Each folding arm of a drone swings by hand on one upright pin, which in flight carries a bending moment of 23.5 N m from the arm. The arm's fork is 25 mm high with 3 mm cheeks bored 6 mm, and between them sit two flanged bronze bushes of 6.02 mm bore, 8 mm long with the flange, that begin 3.05 mm from the fork's outer faces. Below the fork come two disc springs of 6.2 mm bore, pressed to 1.5 mm with 1.3 kN, and an M5 lock nut 6.2 mm high; the pin must come out with hand tools, and 400 a year are needed for work in rain.

A groove under the head leaves the upper cheek 2 of its 3 mm to bear on. The loads on the two cheeks are therefore 21.5 mm apart, so 23.5 N m puts 1.09 kN on each end of the pin: 39 MPa in shear. Even if the bush only pushes back at its middle, up to 5.55 mm further in, bending stays near 290 MPa. That is too much for soft stainless but easy for 420, air-hardened to 46 HRC, which also wears well in bronze.

I turn the pin, harden it and grind the shank to 5.99 mm, a close running fit. In a sharp corner under the head the wheel would leave a fillet, and the fork's bore has only 0.005 mm of room for one, so the head would stand off the fork. The groove there, 1 mm wide and 0.2 mm deep, lets the wheel run out. Between it and the head's socket 1 mm of steel is left, where the springs' 1.3 kN gives 78 MPa. The shank goes 26.2 mm down, so the disc springs are centred on it and not on the thread. Its shoulder ends 0.3 mm above the nut's seat; the nut therefore presses the springs and never the shoulder.

The M5 end is 7.3 mm long with a 3.8 mm relief, where the springs' 1.3 kN gives 115 MPa. On top there is a flat head, 8 mm across and 1.5 high, with a 3 mm hexagon socket to hold the pin while the nut turns.

The model, in FreeCAD:

```python
"""Hinge pin."""

import math

import FreeCAD as App
import Part
from FreeCAD import Vector

HINGE_H = 25
PIN_D = 6
PIN_HEAD, PIN_SOCKET = (8, 1.5), (3, 2.5)  # across and high; across flats and deep
PIN_THREAD, PIN_RELIEF = 7.3, (3.8, 1.5)  # M5
PIN_GROOVE = (1, 0.2)  # under the head, where the grinding wheel runs out: width and depth
DISC_STACK = 1.5


def circle_of(pcd, count, start=0):
    return [(pcd / 2 * math.cos(a := math.radians(start + 360 * k / count)), pcd / 2 * math.sin(a)) for k in range(count)]


def turned(profile):
    points = [Vector(x, 0, z) for x, z in profile]
    face = Part.Face(Part.makePolygon(points + points[:1]))
    return face.revolve(Vector(0, 0, 0), Vector(0, 0, 1), 360)


PIN_FIT = PIN_D - 0.01  # g6
PIN_SHOULDER = 0.3 - HINGE_H - DISC_STACK
PIN_END, PIN_DRILLED = PIN_SHOULDER - PIN_THREAD, PIN_SOCKET[1] + 0.5


def pin_profile():
    r, (head, high), (relief, wide), (run, deep) = PIN_FIT / 2, PIN_HEAD, PIN_RELIEF, PIN_GROOVE
    groove = PIN_FIT / 2 - deep
    return [(0, high), (head / 2 - 0.5, high), (head / 2, high - 0.5), (head / 2, 0), (groove, 0), (groove, -run), (r, -run), (r, PIN_SHOULDER + 0.2), (r - 0.2, PIN_SHOULDER),
            (relief / 2, PIN_SHOULDER), (relief / 2, PIN_SHOULDER - wide), (2.5, PIN_SHOULDER - wide), (2.5, PIN_END + 0.5), (2, PIN_END), (0, PIN_END)]


def key_socket(z, across_flats, depth):
    points = [Vector(x, y, z) for x, y in circle_of(across_flats / math.cos(math.pi / 6), 6)]
    return Part.Face(Part.makePolygon(points + points[:1])).extrude(Vector(0, 0, -depth))


p = turned(pin_profile())
p = p.cut(Part.makeCylinder(PIN_SOCKET[0] / 2, PIN_DRILLED, Vector(0, 0, PIN_HEAD[1] - PIN_DRILLED)))
p = p.cut(key_socket(PIN_HEAD[1], *PIN_SOCKET))

result = p.removeSplitter()
Part.show(result)
```
